- Job: holds one end bearing of the worm that swivels a table-top feeding arm, and closes the worm's tunnel. One sits at each end.
- Datum: the flat side face of the gear housing, around a 20 mm tunnel bore.
- Bearing: 8 × 16 × 5 mm, its outward side 9 mm inside the face. Its inner ring is 10.6 mm across and must run free.
- A shim of 0.1 to 0.5 mm (0.3 nominal) goes behind the outer ring to set the worm's end play.
- At one end a 6 mm shaft passes out to a 17 mm coupling that begins 3 mm outside the face. The same piece should serve both ends.
- Load: 120 N of thrust, from 3 N·m on a wheel of 25 mm radius.
- The bearing is already on the shaft when this piece goes on; no fitting force may pass through its balls.
- Indoors, near food. 40 a year.

The coupling leaves 3 mm outside the housing, so the flange is 2 mm thick and its four M2 screws are countersunk. They sit on a 25 mm circle and share the 120 N at 30 N each.

A 19.98 mm spigot, 14 mm long, centres the cap in the tunnel. Its mouth is bored to 16.03 mm: the bearing slides in and is held with retaining compound, so nothing is pressed through the balls. The seat is 5.3 mm deep for bearing and nominal shim. Behind it the bore drops to 13 mm, which leaves a ledge under the outer ring only and clears the 10.6 mm inner ring.

A 6.6 mm hole lets the 6 mm shaft out. The far end has it too, so one piece serves both.

Everything but the screw holes is round about one axis, so the cap is turned from 6061-T6 bar and then drilled.

CAD program (build123d, mm):

```python
"""Worm cap. Z is the worm's axis and points out of the housing; z = 0 is the worm's middle, and the housing's side face lies at z = 44."""

import math
from build123d import *

def on_circle(d, angles=(45, 135, 225, 315)):
    return [(d / 2 * math.cos(math.radians(a)), d / 2 * math.sin(math.radians(a))) for a in angles]


EDGE, FINE_EDGE = 0.3, 0.2  # lead-ins
SLIP = 0.02
BOND = 0.03
SHIM = 0.3
CLEAR = {1.6: 1.8, 2: 2.4, 2.2: 2.5, 3: 3.4, 4: 4.5}
SUNK_HEAD = 2.24  # ISO 10642 head, in diameters
B688 = (8, 16, 5)
HOUSING_HALF = 44
WORM_TUNNEL = 20
WORM_CAP, WORM_CAP_BORE = [(WORM_TUNNEL - SLIP, 30, 44), (30, 44, 46)], [(B688[1] + BOND, 30, 35 + SHIM), (13, 35 + SHIM, 44), (6.6, 44, 46)]
WORM_CAP_HOLES = on_circle(25)


def half_section(outside, bore=(), edge=EDGE):
    """The corners (r, z) of a turned piece, from its steps (diameter, from, to); outer corners are chamfered."""
    bore = bore or [(0, outside[0][1], outside[-1][2])]
    plain = [(d / 2, z) for d, *ends in outside for z in ends] + [(d / 2, z) for d, *ends in bore for z in ends][::-1]
    corners = []
    for before, here, after in zip(plain[-1:] + plain, plain, plain[1:] + plain[:1]):
        come, go = Vector(here) - Vector(before), Vector(after) - Vector(here)
        size = round(min(edge, 0.3 * come.length, 0.3 * go.length), 2)
        if here[0] and size and come.cross(go).Z > 0:
            corners += [tuple(Vector(here) - come.normalized() * size)[:2], tuple(Vector(here) + go.normalized() * size)[:2]]
        else:
            corners.append(here)
    return corners


def lathe_sketch(corners):
    with BuildSketch(Plane.XZ) as sketch:
        Polygon(*corners, align=None)
    return sketch.sketch


def turned(outside, bore=(), edge=EDGE):
    return lathe_sketch(half_section(outside, bore, edge))


def countersunk(d, depth, above=0.0):
    """A clearance hole for a countersunk screw; above: how far the head's room runs out of a curved face."""
    head, clear = SUNK_HEAD * d / 2, CLEAR[d] / 2
    with BuildPart() as cutter:
        revolve(lathe_sketch([(0, above), (0, -depth), (clear, -depth), (clear, clear - head), (head, 0), *[(head, above)] * bool(above)]), Axis.Z)
    return cutter.part


WORM_CAP_SCREWS = [Pos(x, y, WORM_CAP[-1][2]) for x, y in WORM_CAP_HOLES]

with BuildPart() as cap:
    revolve(turned(WORM_CAP, WORM_CAP_BORE, FINE_EDGE), Axis.Z)
    with Locations(*WORM_CAP_SCREWS):
        add(countersunk(2, WORM_CAP[-1][2] - HOUSING_HALF), mode=Mode.SUBTRACT)

result = cap.part
```
